In a snap-action switch, the knob's stem turns this part to squeeze two sprung struts, which throw a rocker. Datum: stem axis, z 0 where its flats begin.
- Stem: 11 mm round, 8.4 mm across flats, up to z 7.5.
- Bearings: 13.2 mm bores in housing (z −1 to 1), rocker (8.4 to 10.4) and tray (10.5 to 12.5).
- Struts: forks 4.6 mm wide with 2.3 mm slots, 9.5 mm out on the sides the flats face. They span 7 mm about z 4.7, with a 3.3 mm gap between prongs, and push with up to 47 N each. Behind each fork, from 2.1 mm beyond the pivot, is a round collar 7 mm across. At both ends of the travel the struts stand 73.8° from the line through the two pivots.
- Travel: strut pivots go from 37.5° at ON to −37.5°.
- Welded contact: 53° from ON, it must push a carrier tooth towards +y with up to 3 N·m. The tooth's face is on y 0, x −7 to −2.4, from z 10.6.
- Damp air, −25 to +40 °C; 50,000 a year.

Three jobs share one axis here: turning with the stem, loading the struts, and forcing a welded contact. One injection moulding does them all. Glass-filled PBT is stiff and takes up little moisture, so the 13 mm journal keeps its 0.1 mm clearance a side in damp air.

The socket is 8.5 mm across its flats, and the hub's walls round it are about 2.3 mm. The hub is 16 mm across one way but only 13.1 mm towards the struts, because their forks reach in to about 7.2 mm from the axis. The collars behind the forks come nearer still to the hub's flat sides: at the ends of the travel their corners are 9.5 − 3.5 sin 73.8° + 2.1 cos 73.8° = 6.7 mm out, and the flat sides are 6.55 mm out. That leaves under 0.2 mm, so the hub can't grow this way.

Each 3 mm arm fits between a fork's prongs and carries a 2.2 mm trunnion that stands out on both sides. Half of 47 N acts about 1.1 mm from the arm: 23.5 x 1.1 / 1.05 mm³ = 25 MPa.

At the top, half of the journal is cut away. The face that is left lies 15.5° from the arms, so it meets the tooth after 37.5 + 15.5 = 53°.

CAD program (FreeCAD, mm):

```python
"""Drive cam, drawn at mid-travel with its arms along x.

The stem's flats begin at z 11.5 here, so take 11.5 off each z to get the brief's.
"""

import math

import FreeCAD as App
import Part
from FreeCAD import Vector

DRAFT = 0.6
PLAY = 0.1
WALL = 2
SIDES = (-1, 1)
THROW = 75
STEM_END = 11
STEM_FLATS = 8.4
FLATS_Z = 11.5
STEM_Z = 19
HOUSING_Z = 10.5
MECH_Z = HOUSING_Z + WALL
TRAY_Z = 22
BED_Z, ROCKER_Z = TRAY_Z + WALL, TRAY_Z - PLAY - WALL
CAM_Z = (MECH_Z + ROCKER_Z) / 2
JOURNAL_D, CAM_HUB, CAM_R, CAM_T, EYE_R, TRUNNION_D, DOG_ANGLE = 13, 16, 9.5, 3, 1.9, 2.2, 53


def post(diameter, z0, z1, x=0):
    """Round boss from height z0 to z1."""
    return Part.makeCylinder(diameter / 2, z1 - z0, Vector(x, 0, z0))


low, high = MECH_Z + PLAY, ROCKER_Z - PLAY
hub_width = JOURNAL_D + PLAY
hub = post(CAM_HUB, low, high).common(
    Part.makeBox(hub_width, CAM_HUB, high - low, Vector(-hub_width / 2, -CAM_HUB / 2, low))
)
journal = post(JOURNAL_D, FLATS_Z + 2 * PLAY, BED_Z - PLAY)

# arms, with trunnions for the struts
z = CAM_Z - CAM_T / 2
a, b = Vector(-CAM_R, -EYE_R, z), Vector(CAM_R, -EYE_R, z)
c, d = Vector(CAM_R, EYE_R, z), Vector(-CAM_R, EYE_R, z)
outline = Part.Wire([
    Part.LineSegment(a, b).toShape(),
    Part.Arc(b, Vector(CAM_R + EYE_R, 0, z), c).toShape(),
    Part.LineSegment(c, d).toShape(),
    Part.Arc(d, Vector(-CAM_R - EYE_R, 0, z), a).toShape(),
])
arms = Part.Face(outline).extrude(Vector(0, 0, CAM_T))
trunnions = [post(TRUNNION_D, low + PLAY, high - PLAY, i * CAM_R) for i in SIDES]

cam = hub.multiFuse([journal, arms] + trunnions).removeSplitter()

dog = Part.makeBox(CAM_HUB, CAM_HUB, WALL, Vector(-CAM_HUB / 2, 0, TRAY_Z - PLAY))
dog.rotate(Vector(0, 0, 0), Vector(0, 0, 1), DOG_ANGLE - THROW / 2)
cam = cam.cut(dog)

top = STEM_Z + 0.5
depth = top - FLATS_Z
inset = depth * math.tan(math.radians(DRAFT))
radius = STEM_END / 2 + PLAY
flat = (STEM_FLATS + PLAY) / 2
y = -JOURNAL_D / 2
flats = Part.Face(Part.makePolygon([
    Vector(-flat, y, FLATS_Z),
    Vector(flat, y, FLATS_Z),
    Vector(flat - inset, y, top),
    Vector(-flat + inset, y, top),
    Vector(-flat, y, FLATS_Z),
])).extrude(Vector(0, JOURNAL_D, 0))
socket = Part.makeCone(radius, radius - inset, depth, Vector(0, 0, FLATS_Z)).common(flats)
cam = cam.cut(socket)

result = cam.removeSplitter()
Part.show(result)
```
